Under an opening in a robot's load deck, a rack plugs into power and data. This part holds the sockets and keeps spilt liquid off the electronics below. Datum: x aft of the deck's middle, y right, z above the floor, in mm.
- Deck underside z 369; opening x 83.5 to 178.5, y -42.5 to 42.5.
- Two rails run fore and aft, inner faces at y ±130, from z 344 to 369.
- Power socket at x 168, y 10: cut-out 10 × 10.
- Data socket at x 168, y -18: cut-out 10 × 18.4.
- Stop-circuit socket at x 128, y 0: cut-out 7.8 square.
- The sockets stand up to 18 above their panel and must stay below the deck.
- Two M4 screws at x 96, y ±22 hold the deck down.
- 400 a year.

A spill through the opening must stay above the electronics, so the part is a pan that reaches from rail to rail. It is cut from 2 mm S235 and bent up at front and back. The rails close its two ends with a welded seam, which saves two folds and four corner joints.

The floor lies at z 344 to 346, level with the rails' lower edges. Sockets 18 mm high then end at z 364, 5 mm below the deck. The upturned edges stop at z 368, so the deck rests on the rails and not on them. From x 55 to 191 the pan overlaps the opening by 28.5 mm in front and 12.5 mm behind.

The laser cuts the socket openings with the outline. Two 5.4 mm holes take clinch nuts for the M4 screws, because a 2 mm sheet gives a tapped thread too few turns.

The part in CadQuery (millimetres):

```python
"""Socket tray. A closed pan under the deck's opening: its ends are seam-welded to the rails, and the sockets are bedded in sealant."""

import cadquery as cq

SIDES = (-1, 1)  # left, right
SHELL_HIGH = (369, -352, 0)
HATCH_X = 131
THIN = 2
RAIL_IN = 130
RAIL_H = 25
RAIL_Z = SHELL_HIGH[0] - RAIL_H
LUG_SCREWS = [(HATCH_X - 35, s * 22) for s in SIDES]
PAYLOAD_SOCKETS = {"power": (168, 10, 9.6), "data": (168, -18, 18)}  # x, y, width
LOOP_AT, LOOP_W = (128, 0), 7.4  # socket of the payload's stop loop

top, a, b = SHELL_HIGH[0] - 1, HATCH_X - 76, HATCH_X + 60
inside = (
    cq.Workplane("XY", origin=(a + THIN, 0, RAIL_Z + THIN))
    .box(b - a - 2 * THIN, 2 * RAIL_IN, top - RAIL_Z - THIN, centered=(False, True, False))
    .edges("|Y and <Z")
    .fillet(THIN)
)
tray = (
    cq.Workplane("XY", origin=(a, 0, RAIL_Z))
    .box(b - a, 2 * RAIL_IN, top - RAIL_Z, centered=(False, True, False))
    .edges("|Y and <Z")
    .fillet(2 * THIN)
    .cut(inside)
)

floor = cq.Workplane("XY", origin=(0, 0, RAIL_Z))
tray = tray.cut(floor.pushPoints(LUG_SCREWS).circle(5.4 / 2).extrude(THIN))
for x, y, w in PAYLOAD_SOCKETS.values():  # Mini-Fit panel cut-outs
    tray = tray.cut(floor.center(x, y).rect(10, w + 0.4).extrude(THIN))
# Micro-Fit panel cut-out
tray = tray.cut(floor.center(*LOOP_AT).rect(LOOP_W + 0.4, LOOP_W + 0.4).extrude(THIN))

result = tray
```
